A hollow cast robot arm has openings in one flat side, left by the foundry's core, and behind them runs the cable harness. This piece shuts one such opening against dust and knocks and must come off for inspection; the opening is 90 mm wide and 200 mm long with round ends, and from its centre the flat surface reaches 95 mm to either side and well past both ends, in a wall 14 mm thick. It carries no load, works indoors on a moving arm, and 400 are needed a year.

With nothing to carry, a flat plate is enough. It is laser-cut from 3 mm DC01 sheet, tumbled to take off the sharp edge, and painted.

At 144 × 224 mm it overlaps the opening by 27 mm at each side and 12 mm at each end. The sides get more because the screws go there. Four 6.6 mm holes for M6 sit at ±60 and ±70 mm from the centre, beside the opening's round ends, where the wall has room for threads. They lie 12 mm from the cover's long edges. The whole plate stays inside the 95 mm of flat surface, so it beds without a formed rim. Corners are rounded to 30 mm.

CAD program (CadQuery, mm):

```python
"""Window cover."""

import cadquery as cq

CLEAR = {3: 3.4, 4: 4.5, 5: 5.5, 6: 6.6, 8: 9, 10: 11, 12: 13.5, 16: 17.5, 20: 22}
ARM_WINDOW = (200, 90)
COVER_SHEET = 3
WINDOW_SCREWS = [(x, y) for x in (-60, 60) for y in (-70, 70)]


cover = (
    cq.Workplane("XY")
    .rect(ARM_WINDOW[1] + 54, ARM_WINDOW[0] + 24)
    .extrude(COVER_SHEET)
    .edges("|Z")
    .fillet(30)
    .faces(">Z")
    .workplane(origin=(0, 0, COVER_SHEET))
    .pushPoints(WINDOW_SCREWS)
    .hole(CLEAR[6])
)

result = cover
```
